Nearly everything inside a robot's clear tube rides on this part. Two a year.

Datum: tube axis (x across, z up) and the front ring's inner face, y aft.
- Front ring: M3 threads at x ±14, z -21; bore 91 mm to y 19.
- Rear ring: bore 91 from y 143 to 162, pushed on last. It must hold the tray every way but lengthwise.
- Tube bore between: 100.
- Main board 92 × 120 × 1.6: top at z 0, M3 screws at x ±33, y 29, 81 and 121.
- Battery 37 × 68 × 19, long edges rounded 9: slides out aft past a removable bar, M3 at x ±26, z -21.
- Computer 65 × 30: holes 58 × 23 apart about y 54; card drawn at -x.
- Ballast 48 × 36 × 9 beneath: M3 at y 36 and 58.
- Leak probes beneath, y 23 and 137, wired from above.
- Carries under 0.4 kg.

Many fixing points at different heights, twice a year: I print it in ABS, standing on its deck.

The deck is 5 mm thick with its top at z -28, which leaves room for the ballast below. Sides 3 mm thick stiffen it, and 8 mm posts carry the board. Heat-set inserts take the screws that come out in service.

The front wall is screwed to the front ring. At the rear, two ears reach 28 mm above the axis, with 0.3 mm of play in the ring's bore. Because they hold the bore above and below its middle, the tray can neither drop nor lift. Their last 2 mm taper by 1 mm, so the ring finds its way on.

The battery lies in a 38 mm channel. Claws lean over its round shoulders at 45°, a slope that prints without supports. A notch in the deck's rear edge lets a finger reach under the pack and draw it out. Another in the side wall frees the memory card, and two 8 mm holes pass the probes' wires.

CAD program (CadQuery, mm):

```python
"""Tray. Screwed to the front ring; its two tall rear ears slide into the rear ring's spigot. With the bar off, the battery slides out aft.
y = 0 is the tube's middle, 81 mm aft of the front ring's inner face."""

import math
import cadquery as cq

HULL_D = 110
TUBE_LENGTH = 156
HULL_R = HULL_D / 2
FLANGE = 7
WEB, SPIGOT_BORE = 4, 91  # bulkhead
END_AT = TUBE_LENGTH / 2 + FLANGE
TRIM_AT = (0, -21)
TRAY_PITCH = 28
TRAY_SCREWS = [(side * TRAY_PITCH / 2, TRIM_AT[1]) for side in (-1, 1)]
M3_PRINTED = 3.6
BOARD = (92, 120, 1.6)
BOARD_SCREWS = [(x, y) for x in (-33, 33) for y in (-52, 0, 40)]
DECK_TOP, DECK, DECK_WIDE, TRAY_REAR, TRAY_WALL, SIDE_TOP, POST_D = -28, 5, 66, 75, 3, -13, 8
TRAY_FRONT = WEB - END_AT
EAR_TOP, EAR_LEAD = 28, 1  # the rear ears reach well above the axis, so that the rear ring holds the tray up, down and sideways
PROBE_HOLES, PROBE_HOLE = [(0, -72), (-27, 61)], 8
INSERT_D, INSERT_LONG = 4, 4  # heat-set insert M3
BATTERY = (37, 68, 19)
BATTERY_R = 9
BATTERY_Z = DECK_TOP - 2
BATTERY_PLAY = 0.5
FOAM = 3
FINGER_NOTCH, CLAW_REACH = (20, 12), 4
BAR_Z = -21
BAR_PITCH = 52
BAR_BOSS = 8
BAR_SCREWS = [(side * BAR_PITCH / 2, BAR_Z) for side in (-1, 1)]
COMPUTER_Y, COMPUTER_HOLES, COMPUTER_LIFT = -27, (58, 23), 3  # Raspberry Pi Zero hole pattern
CARD_Y = 2
CARD_NOTCH = 18
BALLAST_Y = -34
BALLAST_PITCH = 22
BALLAST_SCREWS = [(0, BALLAST_Y + side * BALLAST_PITCH / 2) for side in (-1, 1)]

DECK_BOTTOM = DECK_TOP - DECK
COMPUTER_SCREWS = [(x * COMPUTER_HOLES[0] / 2, COMPUTER_Y + y * COMPUTER_HOLES[1] / 2) for x in (-1, 1) for y in (-1, 1)]


def battery_channel(long):
    """Across the tray, as (x, z): its claws lean in at 45 degrees over the pack's round shoulders."""
    half, top = BATTERY[0] / 2 + BATTERY_PLAY, BATTERY_Z + BATTERY[2]
    knee = top - BATTERY_R + (BATTERY_R + BATTERY_PLAY) * math.tan(math.radians(22.5))
    side = [(half, BATTERY_Z), (half, knee), (half - CLAW_REACH, knee + CLAW_REACH), (half - CLAW_REACH, top)]
    outline = side + [(-x, z) for x, z in reversed(side)]
    return cq.Workplane("XZ", origin=(0, TRAY_REAR, 0)).polyline(outline).close().extrude(long)


def on_deck(wide, long, top, rear=TRAY_REAR, x=0, bottom=DECK_BOTTOM):
    """A block centred on x that runs forward from rear."""
    return cq.Workplane("XY", origin=(x, rear - long, bottom)).box(wide, long, top - bottom, centered=(True, False, False))


def level(z):
    return cq.Workplane("XY", origin=(0, 0, z))


fit, length, pack = SPIGOT_BORE / 2 - 0.3, TRAY_REAR - TRAY_FRONT, BATTERY[1] + FOAM
tray = (
    on_deck(DECK_WIDE + 2 * TRAY_WALL, length, SIDE_TOP)
    .cut(on_deck(DECK_WIDE, length, DECK_TOP + HULL_R, bottom=DECK_TOP))
    .union(on_deck(HULL_D, TRAY_WALL, SIDE_TOP, rear=TRAY_FRONT + TRAY_WALL))
)
for side in (-1, 1):
    tray = tray.union(on_deck(DECK_WIDE, BAR_BOSS, EAR_TOP, x=side * DECK_WIDE))
tray = (
    tray.union(on_deck(DECK_WIDE, BAR_BOSS, SIDE_TOP))
    .union(on_deck(BATTERY[0] + 2 * (BATTERY_PLAY + TRAY_WALL), pack + TRAY_WALL, BATTERY_Z + BATTERY[2]))
    .cut(battery_channel(pack))
)
card_notch = cq.Workplane("XY", origin=(-DECK_WIDE / 2, COMPUTER_Y + CARD_Y, DECK_TOP + 1)).box(
    4 * TRAY_WALL, CARD_NOTCH, HULL_R, centered=(True, True, False)
)
tray = tray.cut(card_notch)

for places, d, top in ((BOARD_SCREWS, POST_D, -BOARD[2]), (COMPUTER_SCREWS, 6, DECK_TOP + COMPUTER_LIFT)):
    tray = tray.union(level(DECK_BOTTOM).pushPoints(places).circle(d / 2).extrude(top - DECK_BOTTOM))

envelope = (
    cq.Workplane("XY")
    .polyline([(0, TRAY_FRONT), (fit, TRAY_FRONT), (fit, TRAY_REAR - 2 * EAR_LEAD), (fit - EAR_LEAD, TRAY_REAR), (0, TRAY_REAR)])
    .close()
    .revolve(360, (0, 0, 0), (0, 1, 0))
)
tray = tray.intersect(envelope)

for places, d, top, deep in (
    (BOARD_SCREWS, INSERT_D, -BOARD[2], INSERT_LONG + 2),
    (BALLAST_SCREWS, INSERT_D, DECK_TOP, INSERT_LONG + 2),
    (COMPUTER_SCREWS, 1.7, DECK_TOP + COMPUTER_LIFT, 6),
):
    tray = tray.cut(level(top).pushPoints(places).circle(d / 2).extrude(-deep))

finger_notch = (
    cq.Workplane("XY", origin=(0, TRAY_REAR, DECK_BOTTOM))
    .box(FINGER_NOTCH[0], 2 * FINGER_NOTCH[1], DECK, centered=(True, True, False))
    .edges("|Z")
    .fillet(5)
)
tray = tray.cut(level(DECK_BOTTOM).pushPoints(PROBE_HOLES).circle(PROBE_HOLE / 2).extrude(DECK)).cut(finger_notch)

for y, places, d, deep in ((TRAY_FRONT, TRAY_SCREWS, M3_PRINTED, -TRAY_WALL), (TRAY_REAR, BAR_SCREWS, INSERT_D, INSERT_LONG + 2)):
    tray = tray.cut(cq.Workplane("XZ", origin=(0, y, 0)).pushPoints(places).circle(d / 2).extrude(deep))

result = tray
```
